At the gear end of a Roots blower, a ball bearing locates each shaft endways. Please design the carrier that holds it in the side plate. Two go into each blower, 800 a year.

Datum: the carrier's seat, z 0, outward positive, on the shaft's axis.

- Side plate: 92 mm bore with its floor at z −31.5; four M6 threads on a 104 mm circle at 45°. Oil enters at the floor and must flow out through the bearing.
- Shims: two halves, 0.5 mm thick, between seat and plate, with a 12 mm wide parting along y = 0.
- Bearing 3208: 40 × 80 × 30.2 mm, outer ring open to 67 mm, outer end at z 7.15.
- Retainer: flat ring, 120 mm outside and 64 inside, which must clamp the outer ring.
- The second shaft, 135 mm away, has the same carrier.

Radial load is at most 4.9 kN: belts 1.1, air 2.3, gears 1.5. Fitters must draw carrier and bearing out together with hand tools.

A flanged sleeve does the job: the flange sits on the shims, and the sleeve centres the bearing in the plate. It is round all over, so it is turned from C45. Seat and pilot are ground in one holding, which keeps them concentric. The load presses on the seat with only 4900 / (80 × 29) = 2 MPa, so the steel needs no hardening.

- **Clamping:** the seat is 30.05 mm deep for a 30.2 mm bearing. The ring stands 0.15 mm proud, and the retainer presses on it before it can meet the flange.
- **Inner lip:** it is 4 mm thick and open to 72 mm. It backs the ring's outer edge and leaves the way to the balls free. Behind it, 4.4 mm remains for oil.
- **Removal:** two M8 threads at x ±52 take jack screws. These push on the plate through the shims' parting.
- **Flange:** 120 mm across and 7 mm thick, it leaves 15 mm to its neighbour.

The model, in OpenSCAD:

```openscad
// Ball bearing carrier, for a bearing BALL_B wide; the flange's seat is on z = 0.

$fn = 192;

LEAD_IN = 1.2;  // length of the lead-in at the bearing seat
LEAD_DEEP = LEAD_IN * tan(30);
BEARING_OD = 80;
BALL_B = 30.2;
CARRIER_D = 92;
CARRIER_OD = 120;
CARRIER_T = 7;
CARRIER_LIP = 4;
CARRIER_ID = 72;
PROUD = 0.15;  // the outer rings stand out of their carriers, so that the retainers clamp them
RETAINER_CIRCLE = 104;
SLIP = 0.02;
CARRIER_JACK = 8;
M6_CLEAR = 6.6;
eps = 0.01;

width = BALL_B;

pilot = (CARRIER_D - SLIP) / 2;
floor_z = CARRIER_T + PROUD - width;

// Holes through the flange, n of them on the retainer circle.
module flange_holes(d, n, start) {
    for (k = [0 : n - 1])
        rotate([0, 0, start + 360 * k / n])
            translate([RETAINER_CIRCLE / 2, 0, -eps])
                cylinder(d = d, h = CARRIER_T + 2 * eps);
}

module carrier() {
    difference() {
        rotate_extrude()
            polygon([
                // the bore's mouth
                [BEARING_OD / 2 + LEAD_DEEP, CARRIER_T],
                [BEARING_OD / 2, CARRIER_T - LEAD_IN],
                // bearing seat and lip
                [BEARING_OD / 2, floor_z],
                [CARRIER_ID / 2, floor_z],
                [CARRIER_ID / 2, floor_z - CARRIER_LIP],
                // pilot and flange
                [pilot, floor_z - CARRIER_LIP],
                [pilot, 0],
                [CARRIER_OD / 2, 0],
                [CARRIER_OD / 2, CARRIER_T]
            ]);
        flange_holes(M6_CLEAR, 4, 45);
        flange_holes(CARRIER_JACK, 2, 0);
    }
}

carrier();
```
